Please design the link between shoulder and elbow of a small robot arm.

Its two neighbours are joint housings with round sockets facing each other on one axis. With z = 0 at the shoulder socket's face, the elbow socket's face is at z = 138.35 mm. The shoulder socket is 78 mm in bore, 8 mm deep, in a neck 89 mm across. The elbow socket is 63 mm in bore, 8 mm deep, in a neck 74 mm across.

Each socket has six radial holes for countersunk M3 × 10 screws, 4 mm inside its face, at 30° and every 60° from there. The screws reach 5.5 mm past the socket's bore.

The shoulder drive can put 56 N m of bending into the link. Stiffness matters, since the drill at the arm's end has to repeat within 0.1 mm. A wire harness passes through the middle. The surface is wiped with disinfectant daily. 200 a year.

The link is a bending member with a round fit at each end, so one turned piece of 6061 does both jobs with the fits in line.

The middle is 66 mm across with a 3 mm wall. Its section modulus is 8,900 mm³, so 56 N m gives 6 MPa. Stress is far from a limit; the large diameter is there for stiffness, and the open bore takes the harness.

Both ends flare to the necks they meet, 89 and 74 mm, with rounded transitions. Spigots 7.7 mm long enter the 8 mm sockets with 0.08 mm of play, so they seat on the faces and not on the socket floors. The radial screws then draw the play out.

The spigot walls are 6 mm thick, which gives the 5.5 mm of screw a full thread. Inside, cones lead from the 60 mm middle bore to the spigots. The tube is anodised against disinfectant.

The model, in FreeCAD:

```python
"""Upper arm tube."""

import math
import FreeCAD as App
import Part
from FreeCAD import Vector

UPPER_ARM = 243.65
BAND_T = 1.5
SOCKET_WALL = 4.5
SPIGOT = 7.7
SEAM_SCREWS = 6
SEAM_SCREW_AT = 4
SPIGOT_PLAY = 0.08
LEAD_IN = 0.4

LARGE_R, LARGE_BRANCH = 45, 57.8
LARGE_NECK_R = LARGE_R - 0.5
LARGE_SOCKET_R = LARGE_R - BAND_T - SOCKET_WALL
MEDIUM_R, MEDIUM_BRANCH = 37.5, 47.5
MEDIUM_NECK_R = MEDIUM_R - 0.5
MEDIUM_SOCKET_R = MEDIUM_R - BAND_T - SOCKET_WALL
UPPER_TUBE_D, UPPER_TUBE_WALL, UPPER_TUBE_BORE = 66, 3, 51
UPPER_TUBE_L = UPPER_ARM - LARGE_BRANCH - MEDIUM_BRANCH


def polar(r, angle, z=0):
    return Vector(r * math.cos(math.radians(angle)), r * math.sin(math.radians(angle)), z)


def spaced(count, first=0):
    return [first + k * 360 / count for k in range(count)]


def outline(corners):
    """A face in XZ from its corners (r, z); a third number rounds that corner, or chamfers it if it is negative."""
    points = [Vector(c[0], 0, c[1]) for c in corners]
    bends = []
    for k, corner in enumerate(points):
        size = corners[k][2] if len(corners[k]) > 2 else 0
        before = (points[k - 1] - corner).normalize()
        after = (points[(k + 1) % len(points)] - corner).normalize()
        half = before.getAngle(after) / 2
        setback = size / math.tan(half) if size > 0 else -size
        start, end = corner + before * setback, corner + after * setback
        bend = None
        if size > 0:
            middle = corner + (before + after).normalize() * (size / math.sin(half) - size)
            bend = Part.Arc(start, middle, end).toShape()
        elif size < 0:
            bend = Part.makeLine(start, end)
        bends.append((start, bend, end))
    edges = []
    for k, (start, bend, end) in enumerate(bends):
        edges.append(Part.makeLine(bends[k - 1][2], start))
        if bend:
            edges.append(bend)
    return Part.Face(Part.Wire(edges))


def seam_holes(r, z):
    """The ring of screw holes at a seam."""
    return [Part.makeCylinder(3 / 2, 7, polar(r, angle, z), polar(-1, angle)) for angle in spaced(SEAM_SCREWS, 30)]


def upper_tube_section():
    r, end = UPPER_TUBE_D / 2, UPPER_TUBE_L
    low, high = LARGE_SOCKET_R - SPIGOT_PLAY / 2, MEDIUM_SOCKET_R - SPIGOT_PLAY / 2
    return [(low - 6, -SPIGOT, -LEAD_IN), (low, -SPIGOT, -LEAD_IN), (low, 0), (LARGE_NECK_R, 0),
            (LARGE_NECK_R, 4, 3), (r, 17, 10), (r, end - 11, 8), (MEDIUM_NECK_R, end - 4, 3),
            (MEDIUM_NECK_R, end), (high, end), (high, end + SPIGOT, -LEAD_IN),
            (UPPER_TUBE_BORE / 2, end + SPIGOT, -LEAD_IN), (UPPER_TUBE_BORE / 2, end - 4),
            (r - UPPER_TUBE_WALL, end - 12), (r - UPPER_TUBE_WALL, 12), (low - 6, 4)]


corners = upper_tube_section()
holes = seam_holes(LARGE_SOCKET_R, -SEAM_SCREW_AT) + seam_holes(MEDIUM_SOCKET_R, UPPER_TUBE_L + SEAM_SCREW_AT)

body = outline(corners).revolve(Vector(0, 0, 0), Vector(0, 0, 1), 360)

result = body.cut(holes)
Part.show(result)
```
